A small quadcopter carries each motor on an arm that must be replaceable by itself. Measure from the aircraft's centre, x to the side and y aft.
- Motor axis at (86.5, 72). Four M3 screws come up from below on a 16 mm circle, the first 76° from x. Keep 7 mm clear on the axis for a hex key.
- The root is clamped between two flat plates by M3 screws at (19.5, 27.5) and (10.2, 35.5). The plates let go of it about 73 mm from the motor.
- A mirrored arm lies beyond x = 0 and should share end-on blows.
- Keep out of a circuit board's plan: 21.2 mm to each side, 20.2 mm aft, with a tongue up to 9.5 mm to each side reaching y = 27.
- Thrust is 13.4 N upward; hard landings push up at the same place.
- A soft bumper slides over the outer end.
- One shape must serve all four corners: 12,000 a year. We stock no carbon-fibre sheet.

Left and right corners are mirror images, so a flat part with both faces alike serves all four when turned over. That suits routing from sheet. Phenolic laminate is the sheet we stock.

The beam is 10.5 mm wide and 5 mm thick. Near the root, 70 mm from the motor, thrust gives 13.4 x 70 / 43 = 22 MPa. At about 135 MPa it breaks, which means 80 N at the foot. That is modest for crashes, and the reason why the arm comes off with two frame screws.

The root widens round its two 3.2 mm holes and follows the circuit board's edge. Its inner end stops 0.05 mm short of the centre line, so an end-on blow closes the gap and passes to the neighbour. The motor's end swells round four 3.2 mm holes and the 7 mm key hole. Beyond them the outline narrows to a rounded tip, over which the bumper slides; a window pierces it. A 0.4 mm chamfer runs round the outline on both faces.

The part in CadQuery (millimetres):

```python
"""Arm. One shape for all four: the front left and rear right arms lie upside down."""

from math import cos, radians, sin, tan
import cadquery as cq

MOTOR_X, MOTOR_Y = 86.5, 72
ARM_ANGLE = 31
ARM_T = 5
MID_POST = (10.2, 35.5)
ARM_SCREW = (19.5, 27.5)
M3_CLEAR = 3.2
PLATE_CHAMFER = 0.4  # round the arm's outline, on both faces
ROOT_EDGE = [(25.4, 24.4, 4), (18, 21.8, 4), (12.6, 24, 3), (9.2, 29.2, 2)]  # clears the circuit board
ARM_BUTT = [(0.05, 29.2, 0.5), (0.05, 38.5, 0.5), (3.5, 38.5, 2), (6, 41, 3)]  # each root bears on its neighbour
ARM_W, ARM_SHOULDER, ARM_HEEL = 10.5, -72, -73
ARM_TIP = [(11, 8.9, 3), (18.7, 6.4, 13), (26.5, 0, 3.3)]
ARM_LOBES = [(-8, 11.4, 4), (0, 8.9, 5), (7, 11.2, 4)]
ARM_NECK = [(-24, ARM_W / 2, 30), (-13.5, 6.3, 6)]
TIP_EYE = [(11.3, 3.1, 1.5), (19, 1.5, 1.3)]
MOTOR_PCD, SHAFT_RELIEF = 16, 7  # the 16 x 16 motor pattern, measured across opposite holes


def both_flanks(half):
    """A whole outline from its half at y >= 0."""
    return half + [(x, -y, r) for x, y, r in reversed(half) if y]


def outline(corners):
    """A closed polygon whose corners (x, y, radius) are rounded."""
    wire = cq.Workplane("XY")
    for i, (x, y, r) in enumerate(corners):
        at = cq.Vector(x, y)
        before, after = corners[i - 1], corners[(i + 1) % len(corners)]
        a = (cq.Vector(*before[:2]) - at).normalized()
        b = (cq.Vector(*after[:2]) - at).normalized()
        half = a.getAngle(b) / 2
        start = at + a * (r / tan(half))
        middle = at + (a + b).normalized() * (r * (1 / sin(half) - 1))
        end = at + b * (r / tan(half))
        wire = wire.lineTo(start.x, start.y) if i else wire.moveTo(start.x, start.y)
        wire = wire.threePointArc((middle.x, middle.y), (end.x, end.y))
    return wire.close()


def on_arm(corners):
    """Corners given in the frame, as the rear left arm sees them: from its motor's axis, x outward."""
    c, s = cos(radians(ARM_ANGLE)), sin(radians(ARM_ANGLE))
    return [
        ((x - MOTOR_X) * c + (y - MOTOR_Y) * s, (y - MOTOR_Y) * c - (x - MOTOR_X) * s, r)
        for x, y, r in corners
    ]


ROOT_HOLES = [hole[:2] for hole in on_arm([(*ARM_SCREW, 0), (*MID_POST, 0)])]

root = [(ARM_SHOULDER, ARM_W / 2, 8), *on_arm((ROOT_EDGE + ARM_BUTT)[::-1]), (ARM_HEEL + 1, -ARM_W / 2, 3)]
flank = ARM_NECK + ARM_LOBES + ARM_TIP
arm = (
    outline(root + both_flanks(flank[::-1])[len(flank):] [::-1] + flank[::-1])
    if False
    else outline(root + [(x, -y, r) for x, y, r in flank[:-1]] + flank[::-1])
)
arm = (
    arm.extrude(ARM_T)
    .faces("<Z or >Z")
    .edges()
    .chamfer(PLATE_CHAMFER)
    .cut(outline(both_flanks(TIP_EYE)).extrude(ARM_T))
)
arm = (
    arm.faces(">Z")
    .workplane(origin=(0, 0, ARM_T))
    .polarArray(MOTOR_PCD / 2, 45, 360, 4)
    .hole(M3_CLEAR)
    .pushPoints(ROOT_HOLES)
    .hole(M3_CLEAR)
    .pushPoints([(0, 0)])
    .hole(SHAFT_RELIEF)
)

result = arm
```
